On a manipulator's column this carriage rides up and down and holds the arm. Datum: the screw's axis, at the carriage's underside; z up.
- Two 20 mm rods at y ±38, with ball bushings 20 x 32 x 42, about 1.4 kN static each.
- Ball nut on a 16 mm screw: 28 mm body, 32 long, hanging from a flange 10 thick that lies on top; four M5 on a 38 mm circle at 45 degrees.
- Travel at least 250 mm between buffers 400 mm apart; the flange meets the upper one.
- Arm plate on the face x = -20: M5 at y ±12, z 12 and 64; a round 4 mm pin 6 high at y -12, z 38, a flatted one 4 high at y 12.
- Cable bracket on the face y = -58: M3 at x 16, z 6 and 17.
- Limit switches at y ±32 look at its side from x = 21, with 1 mm gap.
- Load: 230 N upwards on the gripper, at (-68, -292.5). A stalled turning drive can put about 2 kN on a lower bushing.
- 100 a year.

The load acts 0.3 m from the screw's axis and tips the carriage with 230 x 0.3 = 69 N m. One bushing per rod would have to take that within its own 42 mm length. I put two on each rod, 86 apart at their middles, so each sees 69 / (2 x 0.086) = 400 N, well inside its rating. The turning drive's stall is the harder case: at full current its 2 kN would be about 1.4 times the static rating, and the balls would dent their tracks. So I ask the turning drive's designer to limit the motor's current to half, 1.5 A instead of 3 A. That halves its stall torque and leaves about 1 kN on the bushing, 0.7 of the rating, and these bushings can stay.

That sets the height. At 132, with the nut's flange on top, 258 mm of travel remains. The block is 40 x 116 in plan, milled from 6061.

Each rod gets one bore, 128 deep, for both bushings, so they line up by themselves. The lower stands on the 4 mm floor, the upper ends flush, and retaining compound holds them. The nut's seat is bored in the same set-up, which keeps screw and rods parallel. 

The arm's threads lie between the bushing bores, below the nut, with blind reamed holes for its pins.

The part in CadQuery (millimetres):

```python
"""Carriage."""

from math import cos, radians, sin
import cadquery as cq

SIDES = (-1, 1)
PITCH = {3: 0.5, 4: 0.7, 5: 0.8, 6: 1, 8: 1.25}
TAP_DRILL = {3: 2.5, 4: 3.3, 5: 4.2, 6: 5, 8: 6.8}
LEAD_IN = 0.5
SEAT_PLAY = 0.02
DOWEL_D, DOWEL_L = 4, 12
DIAMOND_H = 4
DIAMOND_ROOM = 0.5
ROD_D = 20
ROD_Y = 38
SCREW_WAY = 18
NUT_D = 28
NUT_L = 32
NUT_PCD = 38
CARRIAGE_W, CARRIAGE_L, CARRIAGE_H, CARRIAGE_Z = 40, 116, 132, 254
BUSHING = (20, 32, 42)
BUSHING_SEAT = 128  # one bore holds both bushings of a rod
CHAIN_BRACKET_SCREWS = [(16, 260), (16, 271)]
ARM_SCREW_ZS = (266, 318)
CARRIAGE_SCREW_Y = 12
CARRIAGE_DOWEL_Z = 292

TOP = cq.Workplane("XY", origin=(0, 0, CARRIAGE_H))
# on the left face, local x runs up and local y along +Y
LEFT = cq.Workplane(cq.Plane((-CARRIAGE_W / 2, 0, -CARRIAGE_Z), (0, 0, 1), (-1, 0, 0)))
FRONT = cq.Workplane("XZ", origin=(0, -CARRIAGE_L / 2, -CARRIAGE_Z))


def polar(radius, angle):
    return (radius * cos(radians(angle)), radius * sin(radians(angle)))


def bolt_circle(diameter, count, start):
    return [polar(diameter / 2, start + 360 * k / count) for k in range(count)]


def hole(body, face, points, d, depth, lead_in=0):
    at = body.copyWorkplane(face).pushPoints(points)
    if lead_in:
        return at.cskHole(d, d + 2 * lead_in, 90, depth)
    return at.hole(d, depth)


def seat(body, face, points, d, depth):
    return hole(body, face, points, d + SEAT_PLAY, depth, LEAD_IN)


def tapped_blind(body, face, points, m, depth):
    body = hole(body, face, points, m, depth)
    return hole(body, face, points, TAP_DRILL[m], depth + 3 * PITCH[m])


def dowel_holes(body, face, pair):
    """Reamed blind, to go over a dowel and a diamond pin's head; the drill runs on a little."""
    for point, depth, run_on in zip(pair, (DOWEL_L / 2 + 1, DIAMOND_H), (1, DIAMOND_ROOM)):
        body = hole(body, face, [point], DOWEL_D, depth, 0.3)
        body = hole(body, face, [point], DOWEL_D - 0.2, depth + run_on)
    return body


RODS_AT = [(0, side * ROD_Y) for side in SIDES]
NUT_SCREWS = bolt_circle(NUT_PCD, 4, 45)
CARRIAGE_SCREWS = [(z, side * CARRIAGE_SCREW_Y) for side in SIDES for z in ARM_SCREW_ZS]
CARRIAGE_DOWELS = [(CARRIAGE_DOWEL_Z, side * CARRIAGE_SCREW_Y) for side in SIDES]


def make_carriage():
    """Two bushings on each rod take the arm's moment: the lower stands on the seat's floor, the upper is set flush, both with retaining compound."""
    carriage = (
        cq.Workplane("XY")
        .box(CARRIAGE_W, CARRIAGE_L, CARRIAGE_H, centered=(True, True, False))
        .edges("|Z")
        .chamfer(1)
    )
    carriage = seat(carriage, TOP, RODS_AT, BUSHING[1], BUSHING_SEAT)
    carriage = hole(carriage, TOP, RODS_AT, ROD_D + 2, CARRIAGE_H)
    carriage = seat(carriage, TOP, [(0, 0)], NUT_D, NUT_L + 1)
    carriage = hole(carriage, TOP, [(0, 0)], SCREW_WAY, CARRIAGE_H)
    carriage = tapped_blind(carriage, TOP, NUT_SCREWS, 5, 12)
    carriage = tapped_blind(carriage, LEFT, CARRIAGE_SCREWS, 5, 11)
    carriage = dowel_holes(carriage, LEFT, CARRIAGE_DOWELS)
    carriage = tapped_blind(carriage, FRONT, CHAIN_BRACKET_SCREWS, 3, 8)
    return carriage


result = make_carriage()
```
